Wanted: a vibration-damping layer for a small vacuum pump's motor inside an arm-worn box.

The motor is 19 mm long: a cylinder 15.5 mm across, with flats at top and bottom that make it 12 mm high. It sits in an open-topped cradle 18 mm long, whose pocket is shaped for 17 by 13.5 mm with 3.55 mm corner radii. Two cable ties, 13 mm apart, go over the motor and under the cradle. The pump weighs 16 g. The layer must keep the motor off both cradle and ties, stop it from turning, and stay in place while the pump is lowered in. The box is worn for an hour at a time. Yearly need: 20.

Pocket and ties leave 0.75 mm at the motor's flats and at its widest points. Adhesive foam tape 1 mm thick fits there squeezed by a quarter, which holds a 16 g pump without making the foam hard.

I wrap the tape almost right round the motor, because the ties press on its top and flanks just as the cradle does from below. The flat sides, seated in foam, also stop the motor from turning under its own torque. At the pocket's corners the tape is drawn round a 2.8 mm radius, 0.75 mm inside the pocket's 3.55 mm. The round motor lies nearly 1 mm behind it there, so the flats and the widest points carry the load, not the corners.

The strip is 18 mm wide, the full length of the cradle and 1 mm less than the motor. It is 48.7 mm long and leaves a small opening at one corner, where no flat face loses its support. Tape that is stuck down all round follows the motor: 19.6 mm of flats, 27.5 mm of round flanks and 3.1 mm for its own half thickness make 50.2 mm, so the ends stand 1.5 mm apart. The drawn shape stands off the motor at the corners, and so shows a wider opening, 82 degrees of one corner or 4.8 mm. With only 30 degrees open there, the strip would be 51.7 mm long and overlap by 1.5 mm under the ties.

The part in CadQuery (millimetres):

```python
"""Vacuum cushion. Foam tape round the flat-sided motor, between it and its cradle and ties.
Drawn with the motor's axis along z and its top and bottom flats facing +x and -x; the origin is the middle of the strip's width, on that axis."""

from math import cos, radians, sin
import cadquery as cq

VACUUM_MOTOR_D = 15.5
VACUUM_MOTOR_H = 12
WRAP_L, WRAP_T, WRAP_CORNER, WRAP_GAP = 18, 1, 2.8, 82  # foam round the vacuum pump's motor, and the degrees that it leaves open at one corner: stuck down on the motor, its ends stand 1.5 mm apart


def polar(r, angle):
    return (r * cos(radians(angle)), r * sin(radians(angle)))


def rounded_block(x, y, r, length):
    """A block along z whose corners are rounded by r about (±x, ±y)."""
    return cq.Workplane("XY").box(2 * (x + r), 2 * (y + r), length).edges("|Z").fillet(r)


x, y, r = VACUUM_MOTOR_H / 2 - WRAP_CORNER, VACUUM_MOTOR_D / 2 - WRAP_CORNER, WRAP_CORNER + WRAP_T / 2 + 0.02
thick = WRAP_T
wide = WRAP_L

# the open corner, a wedge from the corner's centre out past the foam
reach = 3 * r
gap = (
    cq.Workplane("XY")
    .center(x, y)
    .polyline([(0, 0), polar(reach, 45 - WRAP_GAP / 2), polar(reach, 45 + WRAP_GAP / 2)])
    .close()
    .extrude(wide, both=True)
)

result = (
    rounded_block(x, y, r + thick / 2, wide)
    .cut(rounded_block(x, y, r - thick / 2, 2 * wide))
    .cut(gap)
)
```
